This block closes the far end of a linear axis and holds the free end of its ball screw. Datum: the screw's axis at the beam's end face; x points away from the beam, z toward the carriage.

The 80 x 80 mm beam has M6 threads at (y ±31, z ±33). Its two guide shafts end in 6 mm pins, 8 mm long, at (±35, 20). The screw carries a 6000 bearing, 26 mm across and 8 wide, from x 2 to 10. The steel screw is 1.5 m long, the beam is aluminium, and the bearing must not resist their difference in growth.

A 14 mm wide cover strip, 0.5 thick, arrives at z 36.5 and is fixed 10 mm from the beam with an M4 screw. A thin end plate fixes at (±31, 0) with M3 screws.

On two axes an upright stands against the face at z 40, with M8 threads at x 30, y ±20. These two screws take 71 N m about x. Make 60 a year, all alike.

The bearing carries little more than half the screw's weight. What matters is that it sits on the axis and can slide.

The seat is 26 mm across and 12 deep, so the 8 mm bearing has 2 mm free at each end. At 30 K the beam outgrows the screw by about 0.5 mm. A 20 mm bore runs on through the block.

Two reamed 6 mm holes take the shafts' pins. They place the block, and the M6 screws only clamp it.

The block is milled from 6061-T6, flush with the beam at 80 x 80, and black anodised. It is 48 mm long, which leaves room for two M8 holes right through it at x 30. Their countersunk screws hold the upright: 71 / 0.04 = 1,780 N each. The axis without an upright uses the same block and leaves these holes empty.

A bed 22 mm wide and 3.5 deep lets the cover strip lie at its own height, with its screw's head sunk below the face.

The part in CadQuery (millimetres):

```python
"""Idle block. Here x points toward the beam, against the datum above, so the block lies from x = -48 to 0."""

import math
import cadquery as cq

PITCH = {3: 0.5, 4: 0.7, 5: 0.8, 6: 1, 8: 1.25, 10: 1.5, 16: 2}
TAP_DRILL = {3: 2.5, 4: 3.3, 5: 4.2, 6: 5, 8: 6.8, 16: 14}
CLEARANCE = {3: 3.4, 4: 4.5, 5: 5.5, 6: 6.6, 8: 9}
COUNTERBORE = {4: 8, 5: 9.5, 6: 11, 8: 14}
SUNK_HEAD = 2.24
DRILL_POINT = 118
SIDE = 80
SLOT_AT = 20
HALF = SIDE / 2
BEAM_L, BEAM_R = 1470, 3
BEAM_END = BEAM_L / 2
PORT_Y, PORT_Z = 31, 33  # screw ports
SHAFT_Y = 35
SHAFT_Z = 20
SHAFT_PIN_D = 6
SHAFT_PIN_L = 8
IDLE_L = 48
STRIP_Z = 36.5
STRIP_LAP = 20
STRIP_BED = 22
IDLE_BEARING = (10, 26, 8)  # 6000, floating
IDLE_SEAT = 12
IDLE_BORE = 20
UPRIGHT_X = (-745, 645)
LEAD_IN = 0.5


def blind_hole(d, depth, drill, drilled):
    """The cutter of a blind hole, down from its mouth at the origin."""
    tip = drilled + drill / 2 / math.tan(math.radians(DRILL_POINT / 2))
    return (
        cq.Workplane("XZ")
        .polyline([(0, 0), (d / 2, 0), (d / 2, -depth), (drill / 2, -depth), (drill / 2, -drilled), (0, -tip)])
        .close()
        .revolve(360, (0, 0, 0), (0, 1, 0))
        .val()
    )


def reamed(d, depth):
    return blind_hole(d, depth, d - (0.2 if d > 4 else 0.1), depth + 1)


def tapped(m, depth):
    """A thread has its major diameter."""
    return blind_hole(m, depth, TAP_DRILL[m], depth + 3 * PITCH[m])


beam_face = cq.Workplane("YZ")
end_face = cq.Workplane("ZY", origin=(-IDLE_L, 0, 0))
frame_face = cq.Workplane("YX", origin=(UPRIGHT_X[0] - SLOT_AT + BEAM_END, 0, -HALF))
strip_face = cq.Workplane("XY", origin=(-STRIP_LAP / 2, 0, STRIP_Z))

shaft_pin = reamed(SHAFT_PIN_D, SHAFT_PIN_L + 1)
end_thread = tapped(3, 7)
strip_thread = tapped(4, 9)

strip_bed = (
    cq.Workplane("XY")
    .box(IDLE_L, STRIP_BED, HALF - STRIP_Z, centered=(False, True, False))
    .translate((-IDLE_L, 0, STRIP_Z))
)

block = (
    cq.Workplane("YZ")
    .rect(SIDE, SIDE)
    .extrude(-IDLE_L)
    .edges("|X")
    .fillet(BEAM_R)
)

# A bored seat with its lead-in chamfer.
block = (
    block.copyWorkplane(beam_face)
    .pushPoints([(0, 0)])
    .cboreHole(IDLE_BORE, IDLE_BEARING[1], IDLE_SEAT)
    .faces(">X")
    .edges(cq.selectors.RadiusNthSelector(-1))
    .chamfer(LEAD_IN)
    .cut(strip_bed)
)

block = (
    block.copyWorkplane(beam_face)
    .pushPoints([(-SHAFT_Y, SHAFT_Z), (SHAFT_Y, SHAFT_Z)])
    .cutEach(lambda loc: shaft_pin.moved(loc), True)
    .copyWorkplane(end_face)
    .rarray(2 * PORT_Z, 2 * PORT_Y, 2, 2)
    .cboreHole(CLEARANCE[6], COUNTERBORE[6], 7)
    .copyWorkplane(frame_face)
    .pushPoints([(-SLOT_AT, 0), (SLOT_AT, 0)])
    .cskHole(CLEARANCE[8], SUNK_HEAD * 8, 90)
    .copyWorkplane(end_face)
    .pushPoints([(0, -PORT_Y), (0, PORT_Y)])
    .cutEach(lambda loc: end_thread.moved(loc), True)
    .copyWorkplane(strip_face)
    .pushPoints([(0, 0)])
    .cutEach(lambda loc: strip_thread.moved(loc), True)
)

result = block
```
